First gear on the motor of a small rolling toy. Distances run along the motor's shaft from its front face, in mm.

- Shaft: diameter 2, with a straight knurl of 2.18 over its crests, ending at 9.5. The motor's nose ends at 1.6.
- It drives a crown wheel of 28 teeth, module 0.5, whose axis crosses the shaft at 14.4. The crown's teeth lie between 6.4 and 7.6. Their tips are 1.775 from the shaft's axis and their roots 2.7.
- Reduction 3.5:1.
- 9,000 rpm at 1 mN m, and 3.4 mN m when stalled. It must not slip on the shaft.
- It should run quietly, with no upkeep.
- 200,000 a year.

A reduction of 3.5 from 28 teeth gives 8 teeth, and at module 0.5 that is a pitch diameter of only 4 mm. The load is small: 3.4 mN m on a 2 mm radius is 1.7 N. The difficulty is the wall left round the shaft.

With standard teeth the root radius would be 1.375 mm, and the wall over the 1.98 mm bore 0.385 mm. I shift the profile outward by 0.4 modules. The root radius becomes 1.575 mm and the wall 0.585 mm, which can bear a press fit. The shift also reduces the undercut that weakens so few teeth. I shorten the tips to a radius of 2.575 mm, which leaves 0.125 mm to the crown's roots.

The gear is moulded in acetal, which runs quietly and needs little grease. It is 4 mm long, so it overlaps the crown's 1.2 mm teeth on both sides and grips a good length of knurl. Small lead-ins at both ends of the bore start the press.

The part in FreeCAD (millimetres):

```python
"""Pinion. z = 0 is its end toward the motor, 4.9 mm from the motor's front face."""

import math
import FreeCAD as App
import Part
from FreeCAD import Vector

FINE, FINE_BACKLASH = 0.5, 0.12
PINION, PINION_SHIFT, PINION_ADDENDUM = 8, 0.4, 0.75
TIGHT_R = 0.99
PINION_L = 4


def polar(radius, angle):
    return Vector(radius * math.cos(math.radians(angle)), radius * math.sin(math.radians(angle)), 0)


def turned(profile):
    """A body of revolution about z, from (radius, z) all round its section."""
    points = [Vector(r, 0, z) for r, z in profile]
    face = Part.Face(Part.makePolygon(points + points[:1]))
    return face.revolve(Vector(0, 0, 0), Vector(0, 0, 1), 360)


def spur(module, teeth, backlash, shift=0, addendum=1, dedendum=1.25):
    """An involute gear of 20 degrees with a tooth on +x; it takes half of the backlash."""
    pressure = math.radians(20)
    pitch_r = module * teeth / 2
    base_r, tip_r, root_r = pitch_r * math.cos(pressure), pitch_r + module * (shift + addendum), pitch_r + module * (shift - dedendum)
    thickness = module * (math.pi / 2 + 2 * shift * math.tan(pressure)) - backlash / 2

    def flank(radius, at, hand):
        roll = math.acos(min(1, base_r / radius))
        half = thickness / (2 * pitch_r) + math.tan(pressure) - pressure - math.tan(roll) + roll
        return polar(radius, at + hand * math.degrees(half))

    low_r = max(base_r, root_r)
    mid_r = 0.6 * low_r + 0.4 * tip_r
    edges = []
    for at in (360 * k / teeth for k in range(teeth)):
        if low_r > root_r:
            edges.append(Part.makeLine(flank(root_r, at, -1), flank(low_r, at, -1)))
        edges.append(Part.Arc(*(flank(r, at, -1) for r in (low_r, mid_r, tip_r))).toShape())
        edges.append(Part.makeLine(flank(tip_r, at, -1), flank(tip_r, at, 1)))
        edges.append(Part.Arc(*(flank(r, at, 1) for r in (tip_r, mid_r, low_r))).toShape())
        if low_r > root_r:
            edges.append(Part.makeLine(flank(low_r, at, 1), flank(root_r, at, 1)))
        edges.append(Part.Arc(flank(root_r, at, 1), polar(root_r, at + 180 / teeth), flank(root_r, at + 360 / teeth, -1)).toShape())
    return Part.Face(Part.Wire(edges))


def pinion(module, backlash, dedendum=1.25):
    return spur(module, PINION, backlash, PINION_SHIFT, PINION_ADDENDUM, dedendum)


def hole(radius, length, lead=0.2):
    """A bore for a 2 mm shaft, with a lead-in at both ends."""
    return turned([(0, 0), (radius + lead, 0), (radius, lead), (radius, length - lead), (radius + lead, length), (0, length)])


teeth = pinion(FINE, FINE_BACKLASH)
length = PINION_L

gear = teeth.extrude(Vector(0, 0, length))
gear = gear.cut(hole(TIGHT_R, length, 0.1))

result = gear
Part.show(result)
```
